- Clamps one edge of a rubber inlet flap evenly to its seat.
- Datum: the middle one of three screws in a row, 50 mm apart.
- Flap: 1.5 mm thick and 126 mm long, with 3.2 mm holes. It bends upward by up to 60 degrees along a line 6 mm from the screws.
- Seat under the flap: a rib 120 mm long and only 1.8 mm wide, with a 6.2 mm boss at each screw.
- Screws: 2.9 mm thread, 5.5 mm heads.
- A wall stands 6.8 mm from the screws on the side away from the bend.
- Load: the pull of 8 m³/h of water on the flap, opening and shutting for years.
- Chlorinated water; the edges must not cut the rubber.
- 40,000 a year, two per machine.

Screws alone would pinch the rubber at three points and let it lift in the 50 mm between them. A stiff strip carries their force along the whole 120 mm seat.

I choose 1 mm stainless steel 316. It resists chlorinated water, and unlike a plastic strip of that thickness it does not creep under the screws.

The width is 9 mm. That ends the strip 1.5 mm short of the line where the flap bends, so the rubber has room to curve, and 2.3 mm short of the wall on the other side. It still leaves 2.9 mm of metal beside each 3.2 mm hole. The corners have a 2 mm radius.

At this volume, one die pierces and blanks the strip in a stroke. Tumbling then takes off the burr, which would otherwise saw at the flap each time it opens.

The part in CadQuery (millimetres):

```python
"""Flap strip."""

import cadquery as cq

CLEAR_S = 3.2
INTAKE_L = 120
STRIP_W = 9
STRIP_T = 1
STRIP_PITCH = 50

result = (
    cq.Workplane("XY")
    .box(STRIP_W, INTAKE_L, STRIP_T, centered=(True, True, False))
    .edges("|Z")
    .fillet(2)
    .faces(">Z")
    .workplane(origin=(0, 0, STRIP_T))
    .rarray(1, STRIP_PITCH, 1, 3)
    .hole(CLEAR_S)
)
```
